- Gives a crawler's tail its grip and softens its ride; one sits on every fourth link of a roller chain, 25.4 mm apart.
- It rests on two steel tabs, 5.6 mm wide, that reach 10.7 mm either side of the chain's middle. Their holes are 14.3 mm apart.
- A metal strip, 8 × 28 × 2.5 mm, clamps it to the tabs from within. Two bosses on the strip, 5 mm across and 2.3 mm high, stand on the tabs at the holes.
- The ground lies 15 mm beyond the tabs.
- Fixed parts stand 17 mm inboard and 16.5 mm outboard of the chain's middle.
- At worst the whole robot, 71 N, rests on one tread.
- Outdoors: sun, ozone, sharp rubble.
- 64 a year, with no money for a mould.

Without a mould, the shape has to come from stock cut to length. D-shaped EPDM hose suits: it stands sun and ozone, its flat back sits on the tabs, and its hollow takes the strip. The section is 20 mm wide, which leaves 5.4 mm to the next tread, and 15 mm high as the ground asks. Ten small grooves along the crown give edges that grip.

The wall is 2.7 mm. The strip's bosses are 2.3 mm high, so tightening the screws squeezes the rubber by 0.4 mm, or 15 %, and then stops on metal. Two holes of 5.1 mm, 14.3 mm apart, are punched through the back wall only and let the bosses pass.

A length of 31 mm leaves 1.5 mm to the fixed parts inboard and 1 mm outboard, and covers the 28 mm strip.

CAD program (build123d, mm):

```python
"""Rear tread."""

from collections import namedtuple
from functools import cache
from build123d import *

THREAD_PITCH = {2: 0.4, 2.5: 0.45, 3: 0.5}  # ISO 261 coarse
CLEARANCE_HOLE = {2: 2.4, 2.5: 2.9, 3: 3.4}  # ISO 273 medium
SUNK_HEAD = 2.24  # ISO 10642 head, in diameters
REAM_STOCK = 0.1
EDGE = 0.3  # lead-in on turned edges
TAB_PITCH = 14.3
TREAD_W, TREAD_HEEL, TREAD_WALL = 20, 5, 2.7
TREAD_GROOVES, GROOVE_STEP, GROOVE_R = 10, 17, 0.4
REAR_TREAD_L = 31
STRIP_BOSS_D = 5
DOWN = (0, 0, -1)
HEAD = (Align.CENTER, Align.CENTER, Align.MAX)
Bore = namedtuple("Bore", "kind size depth at along deeper", defaults=[0])


def holes(kind, size, depth, points, along=DOWN):
    """Holes of one kind: plain, seat (bored, with a lead-in), reamed, clear, sunk, tapped (blind) or tapped through."""
    return [Bore(kind, size, depth, Vector(p), Vector(along)) for p in points]


def mouth(bore, lift=0):
    """Where a screw's head sits on a hole, its shank pointing in."""
    return Location(Plane(bore.at - bore.along * lift, z_dir=-bore.along))


def drill_size(bore):
    if bore.kind.startswith("tapped"):
        return round(bore.size - THREAD_PITCH[bore.size], 2)
    if bore.kind == "reamed":
        return round(bore.size - REAM_STOCK * (1 + (bore.size > 6)), 1)
    return CLEARANCE_HOLE[bore.size] if bore.kind in ("clear", "sunk") else bore.size


def drill_depth(bore):
    """A blind thread is drilled two pitches deeper."""
    return bore.depth + 2 * THREAD_PITCH[bore.size] if bore.kind == "tapped" else bore.depth


def drill(bores):
    """Cuts holes into the part that is being built."""
    for kind, size, depth in dict.fromkeys(b[:3] for b in bores):
        alike = [b for b in bores if b[:3] == (kind, size, depth)]
        radius = drill_size(alike[0]) / 2
        with Locations(*[mouth(b) for b in alike]):
            Cylinder(max(size / 2, radius), depth, align=HEAD, mode=Mode.SUBTRACT)
            if kind == "tapped":
                Cylinder(radius, drill_depth(alike[0]), align=HEAD, mode=Mode.SUBTRACT)
            if kind in ("seat", "reamed"):
                Cone(size / 2, size / 2 + EDGE, EDGE, align=HEAD, mode=Mode.SUBTRACT)
            if kind == "sunk":
                Cone(size / 2, SUNK_HEAD * size / 2 + alike[0].deeper, (SUNK_HEAD - 1) * size / 2 + alike[0].deeper, align=HEAD, mode=Mode.SUBTRACT)


TREAD_SCREWS = [(0, -TAB_PITCH / 2), (0, TAB_PITCH / 2)]
TREAD_HOLES = holes("plain", STRIP_BOSS_D + 0.1, TREAD_WALL, [(0, 0, z) for _, z in TREAD_SCREWS], (0, 1, 0))


def tread_section():
    """Ribbed D-shaped hose; its flat back lies on y = 0."""
    with BuildSketch() as section:
        for inset, mode in ((0, Mode.ADD), (TREAD_WALL, Mode.SUBTRACT)):
            crown, heel, flat = TREAD_W / 2 - inset, TREAD_HEEL - inset, TREAD_W / 2 - TREAD_HEEL
            with BuildLine():
                ThreePointArc((-crown, TREAD_HEEL), (0, TREAD_HEEL + crown), (crown, TREAD_HEEL))
                RadiusArc((crown, TREAD_HEEL), (flat, inset), heel)
                Line((flat, inset), (-flat, inset))
                RadiusArc((-flat, inset), (-crown, TREAD_HEEL), heel)
            make_face(mode=mode)
        with Locations((0, TREAD_HEEL)):
            with PolarLocations(TREAD_W / 2, TREAD_GROOVES, 90 - GROOVE_STEP * (TREAD_GROOVES - 1) / 2, GROOVE_STEP * TREAD_GROOVES):
                Circle(GROOVE_R, mode=Mode.SUBTRACT)
    return section.sketch


def tread(length):
    with BuildPart() as part:
        extrude(tread_section(), amount=length / 2, both=True)
        drill(TREAD_HOLES)
    return part.part


@cache
def make_rear_tread():
    return tread(REAR_TREAD_L)


result = make_rear_tread()
```
